This is the right side of a toy rover's gearbox, 100,000 a year; places (aft, up) and depths are in mm from the body's centre. It locates a motor 20.1 mm across (15.1 over flats) at (-17.3, -0.2), its tail 19 deep, exactly 11.5 mm from the first of three 2 mm pins at (-5.9, 0.9), (3.3, 8.6) and (11.0, -0.6), whose gears start 6.4, 3.6 and 0.8 past centre, guides a 6 mm journal at (21.7, -4.0), and meets the left half at (18, 9.9) and (4, -11). Outside, 24.5 deep, it carries a leg with 4 mm holes at (-23.5, -2) and (-26.1, 7.8) and a bracket with 3 mm holes at (24.2, 12.3) and (27.5, -9); covers with 3 mm holes at heights -3 and 11, 20.3 deep, close the ends at ±30, the roof rests at height 15 with 15 N, its tabs at -13 and 15 inside the rim and its hooks at -19 and 23 under it, and a loose connector lies at (10.5, 13.2). From below, a 20 mm gear at (31.1, -17.0), 12 to 19.5 deep, turns in the open rear end of the floor, and the bracket's 6.7 mm bearing for that gear's shaft reaches in to 20 deep.

The first gear mesh is the critical fit. A rib on the first pin's boss runs along the motor's rear flat, and its edge has no draft, so one moulding sets the 11.5 mm. Three plates hold the motor's tail and can spring aside for a large can.

The pins are gripped here, 6 mm deep in blind bosses, so that all gears thread on from one side. Webs of 1.35 mm tie the bosses together, and the long bosses are cored from outside against sink marks.

ABS is injection moulded because it shrinks little and holds the peg fits. Walls are 1.2 mm and the floor is 1.35 mm. Pegs for leg, bracket, covers and left half are part of the piece, so it needs no fasteners. A shelf between the second pin's boss and the upper post carries the connector.

The model, in FreeCAD:

```python
"""Right body half. The origin is the body's centre, X runs aft and Y up; the closing mirror lays the half's depth along -Z."""

import math
import FreeCAD as App
import Part
from FreeCAD import Vector

WALL = 1.2
DRAFT = 1.0
RIB_DRAFT, BOSS_DRAFT = 0.6, 0.85
PLAY = 0.25
RIB_ROOT = 0.35
LEAD_IN = 0.3
PEG_D, PEG_L = 3.0, 4.0  # the kit's building peg
SEAT = 2.9  # the length of a peg that has no draft
BODY_Z = 50
SIDE_X, HALF_Y, BELLY, TOP = 24.5, 30, -14.5, 15
INNER_X = SIDE_X - WALL
RIM_X = 20.3  # the halves' rim and parting
FLOOR_T, FLOOR_END = 1.35, 19
TOP_BAR_W = 4
FLANGE_X, FLANGE_FOOT = 17.8, -6.5
COVER_PEG_H = (-3, 11)
POSTS = [Vector(18, 9.9, 0), Vector(4, -11, 0)]  # join the halves
POST_D, POST_RING_D = 5.8, 4.8
WEB_T = 1.35  # tabs and webs, such as those that tie the gear pins' bosses to each other and to the posts
KEEL_Y, KEEL_H = (-28.5, 0), 2.5  # the step under the belly
CORE_D = 2.8  # cored holes in posts and bosses
BILGE = (2.1, 3.5)  # the chamfer between side and belly
SIDE_PANEL, SIDE_PANEL_T = (-13.5, 14.5, -10.6, 12.5), 0.5
SIDE_HOLLOW, ROOT_X = (-10, 13.3, -7.5, 11.3), INNER_X + SIDE_PANEL_T  # keeps the wall even behind that panel
SIDE_SLOT = (-0.9, 0.5, -3, 1)
OUTPUT_RECESS_D, OUTPUT_RECESS = 8.6, 0.3
SPARE_PINS, SPARE_PIN_ROOTS, SPARE_PIN_L = [Vector(-3.5, 5.5, 0), Vector(-3.5, -5.5, 0)], (4, 3.6), 7.5
BUTTON, BUTTON_D, BUTTON_T, BUTTON_HOLE_D, BUTTON_PITCH = Vector(-13.5, 9, 0), 7, 0.9, 1.8, 2.8
SIDE_TAB_Y = (-13, 15)
SIDE_TAB_W = 4
LIP_X, LIP_H = 22.05, 1.5  # lips of the halves, between the roof's side tabs and its skirt
WHEEL_D = 35
AXLE_H = WHEEL_D / 2 - BODY_Z
REAR_AXLE = Vector(35, AXLE_H, 0)
END_FLOAT = 0.3
HIP = Vector(-23.5, -2, 0)
LEG_PEGS, LEG_PEG_D, LEG_PEG_L = [Vector(0, 0, 0), Vector(-2.6, 9.8, 0)], 4, 4.6
DRUM = Vector(30, 4, 0)
BARREL = Vector(-2.5, -13, 0)
BRACKET_PEGS, BRACKET_PEG_L = [Vector(-5.8, 8.3, 0), BARREL], 6
TRANSFER_TUBE_D = 6.7
FINE, COARSE = 0.5, 1.0  # modules, 20 degree involute
MOTOR_TEETH, WHEEL_TEETH, PINION_TEETH, OUTPUT_TEETH, AXLE_TEETH, TRANSFER_TEETH = 10, 36, 12, 33, 14, 18
FACE = 2
PINION_L = 5.6
GEAR_GAP = 0.8
GEAR_X = [12 - k * (FACE + GEAR_GAP) for k in range(3)]  # inner faces of the three compound wheels
GEAR_FLOAT = 0.2
PIN_D = 2
PIN_DEPTH = 6
PIN_BOSS_D = 4.4
PIN_GRIP = 0.03
PIN_SLIP = 0.05
COUPLING_D = 6
COUPLING_FLANGE_X = (19.5, 20.7)
COUPLING_BOSS_X, COUPLING_PLAY = COUPLING_FLANGE_X[1] + END_FLOAT, 0.2
X_AXIS, Y_AXIS, Z_AXIS = Vector(1, 0, 0), Vector(0, 1, 0), Vector(0, 0, 1)


def beside(centre, module, teeth, mate, angle):
    """The axis of a gear that meshes with the one at centre."""
    return centre + App.Rotation(Z_AXIS, angle).multVec(Vector(module * (teeth + mate) / 2, 0, 0))


TRANSFER = beside(REAR_AXLE, COARSE, AXLE_TEETH, TRANSFER_TEETH, 104)
OUTPUT = beside(TRANSFER, COARSE, TRANSFER_TEETH, AXLE_TEETH, 126)
THIRD = beside(OUTPUT, FINE, OUTPUT_TEETH, PINION_TEETH, 162)
SECOND = beside(THIRD, FINE, WHEEL_TEETH, PINION_TEETH, 130)
FIRST = beside(SECOND, FINE, WHEEL_TEETH, PINION_TEETH, 220)
MOTOR = beside(FIRST, FINE, WHEEL_TEETH, MOTOR_TEETH, 185.5)
PIN_PLACES = list(zip((FIRST, SECOND, THIRD), GEAR_X))
WEBS = [FIRST, SECOND, THIRD, POSTS[1]]  # the line of the webs
MOTOR_X, MOTOR_D, MOTOR_FLATS, MOTOR_L, MOTOR_CAP = 6, 20.1, 15.1, 25, 5
MOTOR_SHOULDER_R = 0.9
CRADLE_W, CRADLE_T, CRADLE_FLOAT, CRADLE_HOLD, CRADLE_STOP_R = 6, 1.5, 0.2, 11, 8.1  # the plates spring aside for a large can
SHELF_TOP = 9.9


def slope(length, draft=RIB_DRAFT):
    return abs(length) * math.tan(math.radians(draft))


def stack(rows):
    """A flat-sided solid through rectangles, each (height, x0, x1, y0, y1)."""
    rows = sorted(rows)
    solid = None
    for (z0, a0, b0, c0, d0), (z1, a1, b1, c1, d1) in zip(rows, rows[1:]):
        # A wedge grows along Y, so it is stood up along Z
        wedge = Part.makeWedge(a0, z0, -d0, -d1, a1, b0, z1, -c0, -c1, b1)
        wedge.rotate(Vector(), X_AXIS, 90)
        solid = solid.fuse(wedge) if solid else wedge
    return solid


def block(x0, x1, y0, y1, z0, z1, draft=DRAFT):
    """A block from z0 to z1, narrowing by the draft."""
    x0, x1 = sorted((x0, x1))
    y0, y1 = sorted((y0, y1))
    less = slope(z1 - z0, draft)
    return stack([(z0, x0, x1, y0, y1), (z1, x0 + less, x1 - less, y0 + less, y1 - less)])


def disc(d, at, z0, z1, draft=DRAFT):
    """A round block from z0 to z1, narrowing by the draft."""
    return Part.makeCone(d / 2, d / 2 - slope(z1 - z0, draft), abs(z1 - z0), at + Vector(0, 0, z0), Vector(0, 0, z1 - z0))


def turned(section, at, tilt=0):
    """Revolves (radius, height) points about the Z axis, tilts the solid about Y and moves it to at."""
    points = [Vector(r, 0, z) for r, z in section]
    solid = Part.Face(Part.makePolygon(points + points[:1])).revolve(Vector(), Z_AXIS, 360)
    return solid.rotated(Vector(), Y_AXIS, tilt).translated(at)


def peg(at, z0, z1, d=PEG_D, tilt=0, seat=SEAT, draft=0.0):
    """A peg from z0: its seat, which has draft if it is long, then a taper to the tip at z1."""
    neck = z0 + math.copysign(min(seat, abs(z1 - z0) - LEAD_IN), z1 - z0)
    return turned([(0, z0), (d / 2, z0), (d / 2 - slope(neck - z0, draft), neck), (d / 2 - LEAD_IN, z1), (0, z1)], at, tilt)


def hole_ribs(at, z0, z1, grip, width):
    """Three ribs with flat lands of that width, from a pin hole's mouth at z0 up to z1."""
    sections = []
    for z, x in ((z0 + LEAD_IN, RIB_ROOT - 0.1), (z0 + 3 * LEAD_IN, -grip / 2), (z1, -grip / 2)):
        root = width / 2 + (RIB_ROOT - x) * 0.8
        corners = [(x, width / 2), (x, -width / 2), (RIB_ROOT, -root), (RIB_ROOT, root)]
        points = [at + Vector(PIN_D / 2 + u, v, z) for u, v in corners]
        sections.append(Part.makePolygon(points + points[:1]))
    rib = Part.makeLoft(sections, True, True)
    return [rib.rotated(at, Z_AXIS, angle) for angle in (90, 210, 330)]


def bore(at, z0, z1, d, seat=SEAT):
    """A shaft's hole: a chamfered mouth at z0, then draft down to a parallel seat that ends at z1."""
    throat, neck = z0 + LEAD_IN, z1 - seat
    r = d / 2 + slope(neck - throat, BOSS_DRAFT)
    return turned([(0, z0), (r + 0.2, z0), (r, throat), (d / 2, neck), (d / 2, z1), (0, z1)], at)


def bearing_of(at, to):
    """The angle at which to lies, seen from at."""
    way = to - at
    return math.degrees(math.atan2(way.y, way.x))


def boss(at, d, tip, root, web, draft=BOSS_DRAFT):
    """A boss of d at its tip, whose web runs toward the place web."""
    cone = Part.makeCone(d / 2, d / 2 + slope(root - tip, draft), root - tip, at + Vector(0, 0, tip))
    return cone.rotated(at, Z_AXIS, bearing_of(at, web))


def half_shell():
    """What both halves share: X runs aft, Y up and, until the closing mirror, Z outward from the seam."""
    face, shoulder = SIDE_X + SIDE_PANEL_T, SIDE_X + SPARE_PIN_L - SEAT - LEAD_IN
    foot = POSTS[1]
    skins = []
    for top, wall, floor in ((SIDE_X, 0, 0), (INNER_X, WALL, FLOOR_T)):
        rows = []
        for z, rise in ((RIM_X, 0), (top - BILGE[0] + floor / 2, 0), (top, BILGE[1] - floor * 0.8)):
            lean = slope(z - RIM_X, DRAFT)
            end = HALF_Y - wall - lean
            rows.append((z, -end, end, BELLY + floor + rise + lean, TOP - wall - lean))
        skins.append(stack(rows))
    shell = skins[0].cut(skins[1])

    keel = (*KEEL_Y, BELLY - KEEL_H, BELLY + FLOOR_T / 2)
    solids = [
        block(-HALF_Y, FLOOR_END, BELLY, BELLY + FLOOR_T, RIM_X, 0, RIB_DRAFT),
        block(*keel, RIM_X, 0, RIB_DRAFT),
        block(*keel, RIM_X, RIM_X + WALL),
    ]
    sump = [(z, KEEL_Y[0] + t, KEEL_Y[1] - t, BELLY - KEEL_H + t, BELLY + 2 * FLOOR_T) for z, t in ((0, FLOOR_T - slope(RIM_X)), (RIM_X, FLOOR_T))]
    hollows = [stack(sump)]
    for end in (-1, 1):
        solids.append(block(end * HALF_Y, end * (HALF_Y - TOP_BAR_W), TOP - WALL, TOP, RIM_X, 0, RIB_DRAFT))
        solids.append(block(end * HALF_Y, end * (HALF_Y - WALL), FLANGE_FOOT, TOP - WALL / 2, RIM_X, FLANGE_X, RIB_DRAFT))
        for h in COVER_PEG_H:
            solids.append(peg(Vector(0, h, RIM_X), HALF_Y - WALL / 2, HALF_Y + PEG_L, tilt=90 * end, seat=SEAT + WALL / 2))
    solids.append(block(*SIDE_PANEL, SIDE_X, face, 30))
    hollows.append(block(*SIDE_HOLLOW, INNER_X, ROOT_X, 10))
    hollows.append(block(*SIDE_SLOT, face, ROOT_X, 3))
    solids.append(disc(POST_RING_D, POSTS[0], SIDE_X, face, 10))
    solids.append(disc(BUTTON_D, BUTTON, SIDE_X, SIDE_X + BUTTON_T, 20))
    for s in (-1, 1):
        hollows.append(disc(BUTTON_HOLE_D, BUTTON + Vector(s * BUTTON_PITCH / 2, 0, 0), SIDE_X + BUTTON_T, SIDE_X - 0.4))
    for at, d in zip(SPARE_PINS, SPARE_PIN_ROOTS):
        solids.append(peg(at, shoulder, SIDE_X + SPARE_PIN_L))
        solids.append(disc(d, at, SIDE_X, shoulder))
    for at in LEG_PEGS:
        solids.append(peg(HIP + at, SIDE_X, SIDE_X + LEG_PEG_L, LEG_PEG_D, seat=LEG_PEG_L - 2 * LEAD_IN, draft=RIB_DRAFT))
    for at in BRACKET_PEGS:
        solids.append(peg(DRUM + at, SIDE_X, SIDE_X + BRACKET_PEG_L, seat=BRACKET_PEG_L - 2 * LEAD_IN, draft=RIB_DRAFT))
    for mid in SIDE_TAB_Y:
        solids.append(block(mid - SIDE_TAB_W / 2, mid + SIDE_TAB_W / 2, TOP - WALL / 2, TOP + LIP_H, RIM_X, LIP_X))
    solids.append(disc(COUPLING_D + PLAY + 2 * WALL, OUTPUT, INNER_X, COUPLING_BOSS_X))
    hollows.append(bore(OUTPUT, COUPLING_BOSS_X, face, COUPLING_D + COUPLING_PLAY))
    hollows.append(disc(OUTPUT_RECESS_D, OUTPUT, SIDE_X, SIDE_X - OUTPUT_RECESS, 30))
    hollows.append(disc(TRANSFER_TUBE_D + 2 * END_FLOAT + 0.2, TRANSFER, SIDE_X, RIM_X, RIB_DRAFT))  # clears the bracket's bearing
    for at, web in zip(POSTS, (SECOND, Vector(foot.x, BELLY, 0))):
        solids.append(boss(at, POST_D - 2 * slope(INNER_X, BOSS_DRAFT), 0, INNER_X, web))
    solids.append(stack([(z, foot.x - w, foot.x + w, h, foot.y) for z, w, h in ((0, 2.1, BELLY + 0.7), (RIM_X + 1.5, 2.4, BELLY + 0.7), (INNER_X, 2.42, BELLY + 2))]))
    return shell.fuse(solids).cut(hollows)


def motor_stops(end):
    """Two ribs that the motor's end at that height stands against."""
    y, h = MOTOR.x, MOTOR.y
    return [
        block(y - WEB_T / 2, y + WEB_T / 2, h + side * CRADLE_STOP_R, h + side * (MOTOR_D + WALL) / 2, INNER_X, end + CRADLE_FLOAT, RIB_DRAFT)
        for side in (-1, 1)
    ]


def cradle():
    """The right half's seat for the motor: three plates round its tail, and a rib on the first pin's boss along its whole rear flat."""
    y, h, end = MOTOR.x, MOTOR.y, MOTOR_L - MOTOR_X
    tip, lean, w = end - CRADLE_HOLD, slope(INNER_X - end + MOTOR_CAP), CRADLE_W / 2
    r, front, rear = MOTOR_D / 2 - lean, y - MOTOR_FLATS / 2 + lean, y + MOTOR_FLATS / 2
    rows = [(INNER_X, 0), (tip + 2 * LEAD_IN, slope(INNER_X - tip)), (tip, slope(INNER_X - tip) + LEAD_IN / 2)]
    solids = []
    for y0, y1, h0, h1 in ((y - w, y + w, h + r, h + r + CRADLE_T), (y - w, y + w, h - r - CRADLE_T, h - r), (front - CRADLE_T, front, h - w, h + w)):
        solids.append(stack([(z, y0 + less, y1 - less, h0 + less, h1 - less) for z, less in rows]))
    solids += motor_stops(end)
    # The rib's narrow edge has no draft: it sets the centre distance of the first mesh
    nose = MOTOR_SHOULDER_R - MOTOR_X
    rows = [(z, rear + chamfered, CRADLE_T / 2 - slope(ROOT_X - z, 0.5)) for z, chamfered in ((ROOT_X, 0), (nose + 2 * LEAD_IN, 0), (nose, LEAD_IN))]
    solids.append(stack([(z, edge, FIRST.x, FIRST.y - t, FIRST.y + t) for z, edge, t in rows]))
    return solids


def bar(a, b, width):
    """A web of that width from a to b."""
    web = block(0, (b - a).Length, -width / 2, width / 2, ROOT_X, END_FLOAT, RIB_DRAFT)
    return web.rotated(Vector(), Z_AXIS, bearing_of(a, b)).translated(a)


def pin_foot(x):
    """Where the pin of the gear at x bottoms in the right half."""
    return x - PINION_L - GEAR_FLOAT - PIN_DEPTH


face = SIDE_X + SIDE_PANEL_T
solids = cradle()
hollows, ribs = [], []
for a, b in zip(WEBS, WEBS[1:]):
    solids.append(bar(a, b, WEB_T))
solids.append(block(SECOND.x, POSTS[0].x, SHELF_TOP - WEB_T, SHELF_TOP, ROOT_X, END_FLOAT, RIB_DRAFT))
for (at, x), web in zip(PIN_PLACES, WEBS[1:]):
    tip = PINION_L + GEAR_FLOAT - x
    solids.append(boss(at, PIN_BOSS_D, tip, ROOT_X, web))
    hollows.append(bore(at, tip, tip + PIN_DEPTH, PIN_D + PIN_SLIP))
    ribs += hole_ribs(at, tip, tip + PIN_DEPTH, PIN_GRIP, PIN_D / 2)
for at in POSTS:
    solids.append(peg(at, 0, -PEG_L))
    hollows.append(disc(CORE_D + 0.3, at, face, WALL, BOSS_DRAFT))
for at, x in PIN_PLACES:
    hollows.append(disc(CORE_D, at, face, WALL - pin_foot(x), BOSS_DRAFT))

half = half_shell().fuse(solids).cut(hollows).fuse(ribs).removeSplitter()
result = half.mirror(Vector(), Z_AXIS)
Part.show(result)
```
